Front wall of the engine housing on a small tracked crane; 20 a year.

Heights are above ground; sideways positions are from the machine's middle.
- Side sheets: inner faces 290 to each side. The wall is joined to them.
- Shelf on top: underside at 942, also joined.
- Chassis below: top at 335. The housing lifts off as one piece, so the wall must not be fixed to it or rest on it.
- Oil cooler behind the wall: core 230 wide and 200 high, centre 160 to the right at height 835, mass 4.5 kg. Four M6 screws hold it, 105 to each side of its centre and 88 above and below.
- The cooler draws its air through this wall, and the engine room needs some too.
- Rain, dust and knocks from hoses in front.

This is a flat wall with air holes, so it is one laser-cut sheet of S235, 3 mm thick, welded to the sides and the shelf and then painted. Three millimetres carries the cooler on four plain 6.6 mm holes and welds without burning through.

It is 580 wide and 606 high. The lower edge stays 1 mm above the chassis, so the housing can be set down and lifted off without catching.

For the air I cut upright slots, 160 x 10 mm, every 22 mm. The 12 mm bars between them keep the sheet stiff, and the narrow slots keep hands and larger debris out. There are 18. Nine lie wholly in front of the cooler, and the row runs on past it to let the engine room breathe. The slots end at 755 and 915, inside the core's height and clear of the cooler's screws.

The model, in build123d:

```python
"""Housing front."""

import math
from build123d import *

SIDES = (1, -1)  # left, right
CLEARANCE = {4: 4.5, 5: 5.5, 6: 6.6, 8: 9, 10: 11, 12: 13.5, 16: 17.5, 20: 22}  # holes for screws, ISO 273 medium
DECK_Z = 335
HOUSE_YS, HOUSE_IN, HOUSE_T, SHELF_Z, SHELF_T = (480, 1280), 290, 3, 950, 8
COOLER_AT = (-160, HOUSE_YS[0] + HOUSE_T, 835)
COOLER_EARS = (105, 88)


def corners_of(u, v, half_u, half_v):
    return [(u + s * half_u, v + t * half_v) for s in SIDES for t in SIDES]


COOLER_SCREWS = corners_of(COOLER_AT[0], COOLER_AT[2], *COOLER_EARS)


def outline(*corners, mode=Mode.ADD):
    """Sketch feature: a polygon; a corner (u, v, r) is rounded."""
    points, ends = [Vector(c[0], c[1]) for c in corners], []
    for k, p in enumerate(points):
        r = corners[k][2] if len(corners[k]) > 2 else 0
        a, b = (points[k - 1] - p).normalized(), (points[(k + 1) % len(points)] - p).normalized()
        half = math.acos(a.dot(b)) / 2
        ends.append((p + a * (r / math.tan(half)), p + (a + b).normalized() * (r / math.sin(half) - r), p + b * (r / math.tan(half))))
    add(face_through(ends), mode=mode)


def face_through(ends):
    edges = []
    for k, (first, middle, last) in enumerate(ends):
        if (last - first).length > 1e-6:
            edges.append(Edge.make_three_point_arc(first, middle, last))
        edges.append(Edge.make_line(last, ends[(k + 1) % len(ends)][0]))
    return Face(Wire(edges))


def panel(u0, u1, v0, v1, r=0, mode=Mode.ADD):
    """Sketch feature: a rectangle between limits."""
    outline((u0, v0, r), (u1, v0, r), (u1, v1, r), (u0, v1, r), mode=mode)


def holes(d, *centres):
    """Sketch feature: round holes."""
    with Locations(*centres):
        Circle(d / 2, mode=Mode.SUBTRACT)


def slots(length, width, *centres, turn=0):
    """Sketch feature: round-ended slots."""
    with Locations(*centres):
        SlotOverall(length, width, rotation=turn, mode=Mode.SUBTRACT)


with BuildPart() as wall:
    with BuildSketch(Plane.XZ):
        panel(-HOUSE_IN, HOUSE_IN, DECK_Z + 1, SHELF_Z - SHELF_T)
        slots(160, 10, *[(22 * k, COOLER_AT[2]) for k in range(-11, 7)], turn=90)  # cooling air
        holes(CLEARANCE[6], *COOLER_SCREWS)
    extrude(amount=-HOUSE_T)

result = wall.part
```
